Please design one half of a cross clamp that joins two 20 mm square bars at right angles. This half grips the vertical bar.

Take the centre of the parting face as datum. The bar's axis passes 10 mm behind it, and one face of the bar lies in the parting plane, where it touches the other bar. The mating half is 52 x 52 mm. It has four M6 threads, 17 mm deep, on a 36 mm square. Two sleeves, 9 mm outside and 4 mm long, sit round two diagonally opposite threads and stand half in each part. Seen on this half's parting face with its bar upright, they are at the upper right and the lower left.

An M8 bolt must press the bar towards the parting plane at the centre. An M8 dog-point screw must press it sideways, 10 mm from that plane. Both are tightened to 15 N·m, about 9.4 kN. A knock tries to tilt the bar in its channel with 69 N·m.

Fitters hold the assembly overhead, so stay under 200 g. Yearly need: 2,000.

The 200 g limit points to aluminium: this block weighs about 153 g in 6061-T6 and would weigh three times that in steel. It is milled from flat bar, 52 x 52 x 31.5 mm.

The full 52 mm of length works against tilting. With 9.4 kN in the middle, the bar begins to lift at 9.4 × 52 / 6 = 81 N·m and tips at 244 N·m, against 69.

The channel is 20.2 mm wide and deep. All its side play lies towards the side screw, so the bar always seats on the same flank. Behind the channel 11.3 mm remain for the set bolt's thread, and the screw's flank has 15.8 mm.

Four 6.6 mm holes take M6 cap screws, with their heads sunk in 6.5 mm counterbores. Two 9 mm seats, 2.1 mm deep, take the sleeves and set the two channels square.

The model, in build123d:

```python
"""Upright clamp."""

import math
from build123d import *

UP = (Align.CENTER, Align.CENTER, Align.MIN)
CORE = {3: 2.5, 4: 3.3, 5: 4.2, 6: 5, 8: 6.8}  # tap drills
CLEAR = {3: 3.4, 4: 4.3, 5: 5.5, 6: 6.6}  # ISO 273 clearance holes, M4 of the fine series
DRILL_ANGLE = 140
SINK = 0.25  # countersinks stand this far beyond a thread
LEAD = 0.3  # lead-in of seats and spigots
SLEEVE_D = 9
SLEEVE_SEAT = 2.1
BAR = 20
CLAMP = 52
CLAMP_T = 31.5
CHANNEL_W = 20.2
CHANNEL_H = 20.2
CLAMP_EDGE = 0.5
CLAMP_PITCH = 36
CLAMP_SINK_D = 11
CLAMP_SINK_H = 6.5
CLAMP_SCREWS = [(sx * CLAMP_PITCH / 2, sy * CLAMP_PITCH / 2) for sx, sy in ((-1, -1), (1, -1), (1, 1), (-1, 1))]
CLAMP_SLEEVES = CLAMP_SCREWS[::2]  # centring sleeves round two of them set the channels square to each other
FLANK_T = (CLAMP + BAR) / 2 - CHANNEL_W  # the channel's play is all on the screw's side


def turned(profile):
    """Revolves a half section, given as (diameter, z), about z."""
    with BuildPart() as body:
        with BuildSketch(Plane.XZ):
            Polygon(*[(d / 2, z) for d, z in profile], align=None)
        revolve(axis=Axis.Z)
    return body.part


def point_of(d):
    """Height of a drill's point."""
    return d / 2 / math.tan(math.radians(DRILL_ANGLE / 2))


def tapped(m, thread, drill=None):
    """A countersunk thread down from z = 0: blind with its tap drill's hole, or through."""
    mouth = [(0, 0), (m + 2 * SINK, 0), (m, -SINK), (m, -thread)]
    if drill is None:
        return turned(mouth + [(0, -thread)])
    return turned(mouth + [(CORE[m], -thread), (CORE[m], -drill), (0, -drill - point_of(CORE[m]))])


def recess(d, depth):
    """A flat-bottomed seat down from z = 0, with its lead-in."""
    return turned([(0, 0), (d + 2 * LEAD, 0), (d, -LEAD), (d, -depth), (0, -depth)])


def cut(tool, *places):
    """Takes the tool's shape out of the part being built, at each place."""
    with Locations(*places):
        add(tool, mode=Mode.SUBTRACT)


def facing(normal, *points):
    return [Plane(origin=p, z_dir=normal) for p in points]


def clamp_half():
    """A block on its parting face z = 0, with the bar's channel along x, the set bolt's thread in its back and the side screw's in one flank."""
    thread, side_thread, seat = tapped(8, CLAMP_T - CHANNEL_H), tapped(8, FLANK_T), recess(SLEEVE_D, SLEEVE_SEAT)
    with BuildPart() as half:
        Box(CLAMP, CLAMP, CLAMP_T, align=UP)
        chamfer(half.edges().filter_by(Plane.XY), CLAMP_EDGE)
        with Locations((0, -BAR / 2, 0)):
            Box(CLAMP, CHANNEL_W, CHANNEL_H, align=(Align.CENTER, Align.MIN, Align.MIN), mode=Mode.SUBTRACT)
        cut(thread, (0, 0, CLAMP_T))
        cut(side_thread, *facing((0, 1, 0), (0, CLAMP / 2, BAR / 2)))
        cut(seat, *facing((0, 0, -1), *[(x, y, 0) for x, y in CLAMP_SLEEVES]))
    return half.part


block = clamp_half()
with BuildPart() as half:
    add(block)
    with Locations(*[(x, y, CLAMP_T) for x, y in CLAMP_SCREWS]):
        CounterBoreHole(CLEAR[6] / 2, CLAMP_SINK_D / 2, CLAMP_SINK_H)

result = half.part
```
